This is the front end of a servo motor: it joins the motor frame to a bracket and locates the shaft. Heights are from the frame's front face, positive toward the bracket.
- Frame: 68 mm bore, M4 threads at (20.5, 35) mm and its three quarter turns.
- Bracket seat at 10 mm: 70 mm bore, four M5 threads on a 90 mm circle at 45°, in an 82 mm square recess with 10 mm corners.
- Ball bearing 20 × 37 × 9 mm, from −0.5 to 8.5 mm. It must hold the shaft both ways along its axis.
- Windings reach up to −5 mm; a turning hub begins at 14 mm.
- Peak reaction torque 4.8 Nm.
- The bearing must be true to the bracket's bore.
- Indoor, 0 to 40 °C; 400 a year.

Concentricity matters more than strength here. The flange is milled from 6061 block in two set-ups, and the bearing seat is bored together with the front pilot, so shaft and bracket share an axis. Both pilots, 69.97 mm in front and 67.97 mm behind, are 3 mm long. They stop 1 mm short of the turning hub and 2 mm short of the windings.

The bearing is trapped between a lip of 33 mm bore and a circlip in a 39 mm groove, which holds the shaft in both directions without a separate cover.

The body is an 80 mm square with 10 mm corners, 1 mm clear of the recess on each side. Its M4 heads sink into counterbores 4.5 mm deep, because the front face must lie flat on the bracket. The four M5 holes are plain, for screws that come from the motor's side. Anodising finishes it.

The part in CadQuery (millimetres):

```python
"""Motor flange."""

import cadquery as cq

BREAK = 0.5  # edge break and lead-in
CLEAR = {3: 3.4, 4: 4.5, 5: 5.5, 6: 6.6}  # ISO 273 clearance holes
PILOT_PLAY = 0.03  # a spigot under its bore
RECESS_R = 10
PILOT_D, MOUNT_PCD, MOUNT_M = 70, 90, 5  # the usual 80 mm servo flange
MOTOR_W = 80
FLANGE_T, FLANGE_PILOT_H = 10, 3
TIE_M, TIE_ALONG, TIE_OUT = 4, 20.5, 35  # screws into the motor frame
TIE_HEAD_D = 7.5
TIE_HEAD_DEPTH = 4.5
FRAME_NECK_D = 68
FLANGE_LIP_D, FLANGE_LIP_Z = 33, -0.5  # the front bearing lies between this lip and a circlip
FRONT_BEARING = (20, 37, 9)
FLANGE_CLIP = (39, 1.6, 1.5, 5.4, 3.6, 2.5, 5, 6.8)  # DIN 472 37


def pinwheel(x, y):
    return [(x, y), (-y, x), (-x, -y), (y, -x)]


TIE_HOLES = pinwheel(TIE_ALONG, TIE_OUT)
FLANGE_CLIP_Z = FLANGE_LIP_Z + FRONT_BEARING[2]

front, rear, end = PILOT_D - PILOT_PLAY, FRAME_NECK_D - PILOT_PLAY, FLANGE_T + FLANGE_PILOT_H

plate = cq.Workplane("XY").rect(MOTOR_W, MOTOR_W).extrude(FLANGE_T).edges("|Z").fillet(RECESS_R)
front_pilot = (
    cq.Workplane("XY", origin=(0, 0, FLANGE_T))
    .circle(front / 2)
    .extrude(FLANGE_PILOT_H)
    .edges(">Z")
    .chamfer(BREAK)
)
rear_pilot = (
    cq.Workplane("XY", origin=(0, 0, -FLANGE_PILOT_H))
    .circle(rear / 2)
    .extrude(FLANGE_PILOT_H)
    .edges("<Z")
    .chamfer(BREAK)
)

lip_r, seat_r, clip_r = FLANGE_LIP_D / 2, FRONT_BEARING[1] / 2, FLANGE_CLIP[0] / 2
bore = (
    cq.Workplane("XZ")
    .polyline([
        (0, -FLANGE_PILOT_H),
        (lip_r, -FLANGE_PILOT_H),
        (lip_r, FLANGE_LIP_Z),
        (seat_r, FLANGE_LIP_Z),
        (seat_r, FLANGE_CLIP_Z),
        (clip_r, FLANGE_CLIP_Z),
        (clip_r, FLANGE_CLIP_Z + FLANGE_CLIP[1]),
        (seat_r, FLANGE_CLIP_Z + FLANGE_CLIP[1]),
        (seat_r, end - BREAK),
        (seat_r + BREAK, end),
        (0, end),
    ])
    .close()
    .revolve(360, (0, 0, 0), (0, 1, 0))
)

flange = plate.union(front_pilot).union(rear_pilot).cut(bore)

result = (
    flange.copyWorkplane(cq.Workplane("XY", origin=(0, 0, FLANGE_T)))
    .polarArray(MOUNT_PCD / 2, 45, 360, 4)
    .hole(CLEAR[MOUNT_M])
    .pushPoints(TIE_HOLES)
    .cboreHole(CLEAR[TIE_M], TIE_HEAD_D, TIE_HEAD_DEPTH)
)
```
